This part joins a robot arm's first joint to the torso, leads the joint's heat into the torso and holds the supply socket; it sees 203 N m of joint torque and 310 N m of bending, and 300 are needed a year. From the torso face, the joint's 88 mm flange seats at 59 mm, with eight M4 screws on an 80 mm circle, the first at 0°, that reach 7 mm past the seat and a 4 mm dowel at 101.25° on that circle (angles run anticlockwise, seen from the joint), while its 71.9 mm body hangs 28 mm back toward the torso, followed by a 71.6 mm brake plate to 36.5 mm and a 63 mm board with its plugs and wires to 55 mm. The torso has ten M6 threads on a 98 mm circle, the first at 18°, and a 6 mm dowel at 180°, and the socket lies at 0°, 36 mm off the axis, with a 37 × 8 × 2 mm flange, a 20 × 7 mm shell 13 mm deep, two M3 screws 29 mm apart and 7 mm needed behind it for leads.

Nearly everything here is round about one axis, so I turn it from 6061-T6, which also conducts heat well, then mill the pockets and tumble it.

The bore is 72 mm right through, so the joint's whole body lies 0.05 mm from metal, and paste can fill that gap. The neck is 83 mm outside, a 5.5 mm wall. 310 N m of bending puts 13 MPa on the plain neck, and on average under 20 on what the 22 × 10.5 mm window at the socket leaves of it. The window's 2.5 mm corners see roughly 1 + 2 × √(11 / 2.5) = 5.2 times the plain neck's stress, or 66 MPa, still far below the 276 at which 6061-T6 yields.

At the joint's end the neck grows to 88 mm for 12 mm, which holds the M4 core holes, 10 mm deep. Each M4 passes 203 / (8 × 0.04) = 634 N. The dowel gets a slot that points to the axis, so it only clocks the joint.

The foot is 111 mm across and 4.5 mm thick. It is stressed harder than the neck: the hardest pulled M6 takes 4 × 310 / (10 × 0.098) = 1265 N, 7.5 mm outside the neck. Its tightened head holds the foot flat, which halves that lever, so its 26 mm share of the foot sees 1265 × 3.75 / (26 × 4.5² / 6) = 54 MPa. Beside the window and the socket's ears only some 35 of those 88 mm³ are left, which makes roughly 140 MPa, half of the yield: this is the weakest place. The hole for the torso's dowel is reamed to 6.02 mm, since at 6.00 mm, without play, the flange would have to be pressed on. The socket's flange sinks 2.2 mm into the foot, and a 20.2 mm deep pocket takes the shell and its leads. As the socket lies 0.2 mm below the torso face, that leaves the leads 20.2 - 13.2 = 7 mm, just what they need; a 20 mm pocket would leave them 6.8 mm.

CAD program (OpenSCAD, mm):

```openscad
// Shoulder flange.

$fn = 96;
eps = 0.01;

MOUNT = 207;  // shoulder centre to the mounting face
J1_FACE = 106;
PITCH_M3 = 0.5;
PITCH_M4 = 0.7;
SNUG = 0.02;
LEAD = 0.5;

// the large joint
LARGE_D = 88;
LARGE_GEAR = 33;
LARGE_BOLT = 4;
LARGE_BOLTS = 8;
LARGE_BOLT_PCD = 80;
LARGE_DOWEL = 4;
LARGE_BODY = 72;
HOUSING_FLANGE = 9;
DOWEL_L = 8;
CLOCK_ANGLE = 11.25 + 90;  // of the dowel on the fixed side

FLANGE_D = 111;
FLANGE_T = 4.5;
NECK_D = 83;
NECK_BORE = LARGE_BODY;
MOUNT_PCD = 98;  // for M6 and the torso's dowel
MOUNT_HOLE = 6.6;
MOUNT_HOLES = 10;
MOUNT_DOWEL = 6;
NECK_HEAD = 12;
NECK_TAPER = 5;
PORT_W = 22;
PORT_L = 10.5;
PORT_R = 2.5;

// behind the port, its mouth toward the torso and its flange screwed into the mounting face
SOCKET_AT = 36;
SOCKET_W = 7;
SOCKET_L = 20;
SOCKET_DEPTH = 13;
SOCKET_EARS = 29;
SOCKET_EAR_D = 8;
SOCKET_T = 2;
SOCKET_PLAY = 0.2;  // round it and over its flange
SOCKET_ROOM = 7;    // behind it for its leads
SOCKET_TAP = 7;     // its screws' threads
DOWEL_SLOT = 1;

FLANGE_L = MOUNT - J1_FACE - LARGE_GEAR - HOUSING_FLANGE;
PORT_AT = FLANGE_T - FLANGE_L + 0.3 + PORT_L / 2;

// Places on a bolt circle.
module circle_of(pcd, count, start) {
    for (k = [0 : count - 1])
        rotate([0, 0, start + k * 360 / count])
            translate([pcd / 2, 0, 0])
                children();
}

// A blind thread up from z = 0, and the core hole that runs on under it.
module tapped(m, pitch, depth) {
    translate([0, 0, -eps]) {
        cylinder(d = m, h = depth + eps);
        cylinder(d = m - pitch, h = depth + ceil(4 * pitch) / 2 + eps);
    }
}

// A slot along x; span is between the centres of its ends.
module slot(span, width) {
    hull()
        for (side = [-1, 1])
            translate([side * span / 2, 0])
                circle(d = width);
}

// A hole through the mounting flange.
module mount_hole(d) {
    translate([0, 0, -FLANGE_L - eps])
        cylinder(d = d, h = FLANGE_T + 2 * eps);
}

// The slot for the dowel that clocks a joint; it points to the axis, and leaves
// the centring to the bore round the joint's body.
module clock_slot(depth) {
    rotate([0, 0, CLOCK_ANGLE])
        translate([LARGE_BOLT_PCD / 2, 0, -depth])
            linear_extrude(depth + eps)
                slot(DOWEL_SLOT / 2, LARGE_DOWEL + SNUG);
}

// z = 0 is the seat of J1's motor housing.
module flange_body() {
    back = FLANGE_T - FLANGE_L;
    bore = NECK_BORE / 2;
    head = LARGE_D / 2;
    neck = NECK_D / 2;
    rim = FLANGE_D / 2;
    edge = 0.8;
    rotate_extrude($fn = 288)
        polygon([
            [bore, -LEAD], [bore + LEAD, 0],
            [head - LEAD, 0], [head, -LEAD],
            [head, -NECK_HEAD],
            [neck, -NECK_HEAD - NECK_TAPER],
            [neck, back],
            [rim - edge, back], [rim, back - edge],
            [rim, -FLANGE_L + edge], [rim - edge, -FLANGE_L],
            [bore + LEAD, -FLANGE_L], [bore, -FLANGE_L + LEAD]
        ]);
}

module port() {
    translate([30, 0, PORT_AT])
        rotate([90, 0, 90])
            linear_extrude(15)
                offset(r = PORT_R)
                    square([PORT_W - 2 * PORT_R, PORT_L - 2 * PORT_R], center = true);
}

module socket_pocket(span, width, depth) {
    translate([SOCKET_AT, 0, -FLANGE_L - eps])
        rotate([0, 0, 90])
            linear_extrude(depth + eps)
                slot(span, width);
}

difference() {
    flange_body();

    circle_of(MOUNT_PCD, MOUNT_HOLES, 180 / MOUNT_HOLES)
        mount_hole(MOUNT_HOLE);
    translate([-MOUNT_PCD / 2, 0, 0])
        mount_hole(MOUNT_DOWEL + SNUG);

    circle_of(LARGE_BOLT_PCD, LARGE_BOLTS, 0)
        mirror([0, 0, 1])
            tapped(LARGE_BOLT, PITCH_M4, 8.5);
    clock_slot(DOWEL_L / 2 + 0.5);

    port();

    // for the base socket's flange, and for its shell and leads
    socket_pocket(SOCKET_EARS, SOCKET_EAR_D + 2 * SOCKET_PLAY, SOCKET_T + SOCKET_PLAY);
    socket_pocket(SOCKET_L - SOCKET_W, SOCKET_W + 2 * SOCKET_PLAY,
                  SOCKET_DEPTH + SOCKET_PLAY + SOCKET_ROOM);
    for (side = [1, -1])
        translate([SOCKET_AT, side * SOCKET_EARS / 2, SOCKET_T + SOCKET_PLAY - FLANGE_L])
            tapped(3, PITCH_M3, SOCKET_TAP);
}
```
